This gear sits on the downward shaft of the servo motor that swings a welding robot on its base, and drives a 93-tooth spur wheel of module 2 whose axis is 120 mm away. Measured down from the shaft's shoulder, the 24 mm shaft is 38 mm long with an 8 mm key and an M8 thread in its end, the wheel's teeth lie between 35 and 49 mm, and the housing gives a 66 mm bore that ends at 51 mm, through which motor and gear are lowered together. It runs in grease at up to 4,110 rpm with 19 N m at the peak; make 1,500 a year.

With module 2 and 120 mm between the axes, the gear must have 27 teeth. At 19 N m they carry 19 / 0.027 = 700 N. The blank is turned from 16MnCr5, hobbed and case-hardened for wear, and the bore is ground afterwards because hardening distorts it.

The teeth run from 33 to 49.5 mm, so they cover the wheel's full face. Their 58 mm tips pass the 66 mm bore with 4 mm to spare all round.

The shaft ends at 38 mm, within the length of the teeth. A recess of 35 mm diameter and 11 mm depth therefore takes a 3 mm washer and the M8 screw's head, which end level with the gear. The recess floor is 0.5 mm beyond the shaft's end, so the screw clamps the gear against the shoulder. Between recess and tooth roots 7 mm of steel remain. A 42 mm hub reaches up to the shoulder.

CAD program (FreeCAD, mm):

```python
"""Motor pinion of the robot's first axis, J1.

Z points up and the shaft's shoulder lies at z = 385, so a place measured down from the shoulder is 385 - z.
"""

import math
import FreeCAD as App
import Part
from FreeCAD import Vector

LEAD_IN = 0.5
BACKLASH = 0.05
KEY_RISE = 3.3  # DIN 6885: depth of the hub's keyway

module, teeth = 2, 27
start, shoulder, end = 335.5, 352, 385
tip_radius, hub_radius = 58 / 2, 42 / 2
recess_radius, recess_end = 35 / 2, 346.5
bore_radius = 24 / 2
key = 8


def spun(profile, side):
    """A profile of (radius, z) revolved about Z, from the +X or -X side."""
    points = [Vector(side * r, 0, z) for r, z in profile]
    face = Part.Face(Part.makePolygon(points + points[:1]))
    return face.revolve(Vector(0, 0, 0), Vector(0, 0, 1), 360)


def tooth_prism():
    """Involute teeth of 20 degrees; a tooth lies on +X."""
    pitch = module * teeth / 2
    base, root, tip = pitch * math.cos(math.radians(20)), pitch - 1.25 * module, pitch + 1.05 * module
    foot, step, edges = max(base, root), 2 * math.pi / teeth, []
    radii = [foot + (tip - foot) * f for f in (0, 0.12, 0.35, 0.65, 1)]

    def involute(r):
        a = math.acos(min(base / r, 1))
        return math.tan(a) - a

    def on(r, side, k):
        half = module * (math.pi / 2 - BACKLASH) / (2 * pitch) + involute(pitch) - involute(r)
        angle = k * step + side * half
        return Vector(r * math.cos(angle), r * math.sin(angle), start - 300)

    def line(a, b):
        return Part.LineSegment(a, b).toShape()

    def flank(points):
        curve = Part.BSplineCurve()
        curve.interpolate(points)
        return curve.toShape()

    for k in range(teeth):
        edges += [
            line(on(root, -1, k), on(foot, -1, k)),
            flank([on(r, -1, k) for r in radii]),
            line(on(tip, -1, k), on(tip, 1, k)),
            flank([on(r, 1, k) for r in reversed(radii)]),
            line(on(foot, 1, k), on(root, 1, k)),
            line(on(root, 1, k), on(root, -1, (k + 1) % teeth)),
        ]
    return Part.Face(Part.Wire(edges)).extrude(Vector(0, 0, 600))


# The seams lie in a tooth gap on -X and in the keyway on +X
blank = spun([
    (0, start),
    (tip_radius - LEAD_IN, start),
    (tip_radius, start + LEAD_IN),
    (tip_radius, shoulder - LEAD_IN),
    (tip_radius - LEAD_IN, shoulder),
    (hub_radius, shoulder),
    (hub_radius, end - LEAD_IN),
    (hub_radius - LEAD_IN, end),
    (0, end),
], -1)
bore = spun([
    (0, start),
    (recess_radius + LEAD_IN, start),
    (recess_radius, start + LEAD_IN),
    (recess_radius, recess_end),
    (bore_radius + LEAD_IN, recess_end),
    (bore_radius, recess_end + LEAD_IN),
    (bore_radius, end - LEAD_IN),
    (bore_radius + LEAD_IN, end),
    (0, end),
], 1)
keyway = Part.makeBox(bore_radius + KEY_RISE, key, end - start, Vector(0, -key / 2, start))

gear = blank.common(tooth_prism())
result = gear.cut(bore).cut(keyway)
Part.show(result)
```
